- Covers the cable joints on a vertical steel plate and trips a home switch.
- Datum: centre of a round socket on the plate; x right, y up, z forward.
- Inside: the socket's flange is 34 mm across and 2 mm thick, and its 22 mm body reaches z = 12; a 12 mm lead bush sits at (−0.8, −24).
- A 12 mm cable leaves upward at x = 0, about 11 mm from the plate.
- Plate: M3 threads at x = ±22.75, y = −18.5, −2.5 and 13.5.
- Switch: its lever arrives from the right and touches near y = 1.5, between z = 21 and 25. It needs a flat face at x = 27.75, adjustable by 0.5 mm either way.
- Room: plate edge at x = −30.8; a neighbour below y = −35.5; a moving plate stops at x = 32.
- Only 24 V inside; switch force is a few newtons.
- 300 a year.

The box is an open-backed shell, 55.5 × 55 mm, with 2.4 mm walls. Its right-hand side is the switch's target, so it must stand further forward than the lever. At 28 mm deep, with a 1 mm front chamfer, the flat side covers the lever's full width.

The six screws pass through 8.5 mm posts that run from roof to plate, so tightening can't crush the shell. Each hole is a slot with 1.2 mm of sideways travel. The whole box shifts 0.6 mm either way to set the switching point, and the socket flange still clears the posts. Shallow 6 mm recesses seat the heads.

A notch in the top, 16 mm wide and 23 mm high, lets the 12 mm cable out and lets the box come off over it.

PA12 powder printing makes the posts, slots and thin walls in one piece and needs no mould.

The model, in FreeCAD:

```python
"""Junction box. Its side presses the X switch; slots set the switching point.
Origin at the middle of the open back, on the plate, 6 mm below the socket's centre."""

import FreeCAD as App
import Part
from FreeCAD import Vector

CLEAR = {2: 2.4, 3: 3.4, 4: 4.5, 5: 5.5}
BOX_XS = (-382, -326.5)
BOX_ZS = (470, 525)
BOX_DEEP = 28
BOX_INSET = 5
BOX_SLOT = 1.2
BOX_AT = (sum(BOX_XS) / 2, sum(BOX_ZS) / 2)
BOX_SIZE, BOX_SCREW_ZS = (BOX_XS[1] - BOX_XS[0], BOX_ZS[1] - BOX_ZS[0]), (485, 501, 517)
UP = Vector(0, 0, 1)


def pair(x, y):
    return [Vector(-x, y, 0), Vector(x, y, 0)]


def block(x, y, z):
    """Box centred on the origin in x and y, standing on z = 0."""
    return Part.makeBox(x, y, z, Vector(-x / 2, -y / 2, 0))


def slot(length, d, depth):
    """Slot along x, from the box's front down; length is between the arcs' centres."""
    x, r, z = length / 2, d / 2, BOX_DEEP
    a, b = Vector(-x, -r, z), Vector(x, -r, z)
    c, e = Vector(x, r, z), Vector(-x, r, z)
    wire = Part.Wire([
        Part.LineSegment(a, b).toShape(),
        Part.Arc(b, Vector(x + r, 0, z), c).toShape(),
        Part.LineSegment(c, e).toShape(),
        Part.Arc(e, Vector(-x - r, 0, z), a).toShape(),
    ])
    return Part.Face(wire).extrude(Vector(0, 0, -depth))


BOX_SCREWS = [p for z in BOX_SCREW_ZS for p in pair(BOX_SIZE[0] / 2 - BOX_INSET, z - BOX_AT[1])]

box = block(*BOX_SIZE, BOX_DEEP)
box = box.makeFillet(2, [e for e in box.Edges if e.BoundBox.ZLength > BOX_DEEP / 2])
box = box.makeChamfer(1, [e for e in box.Edges if e.CenterOfMass.z > BOX_DEEP - 0.01])

cavity = block(BOX_SIZE[0] - 4.8, BOX_SIZE[1] - 4.8, BOX_DEEP - 2.4)
for p in BOX_SCREWS:
    post = Part.makeCylinder(8.5 / 2, BOX_DEEP - 2.4, p, UP)
    if p.x < 0:
        post.rotate(p, UP, 180)  # keeps the seam inside the wall
    cavity = cavity.cut(post)
box = box.cut(cavity)

for d, depth in ((CLEAR[3], BOX_DEEP), (6, 1)):
    for p in BOX_SCREWS:
        box = box.cut(slot(BOX_SLOT, d, depth).translated(p))

# the head cable's way out
box = box.cut(block(16, 8, 23).translated(Vector(0, BOX_SIZE[1] / 2, 0)))

result = box
Part.show(result)
```
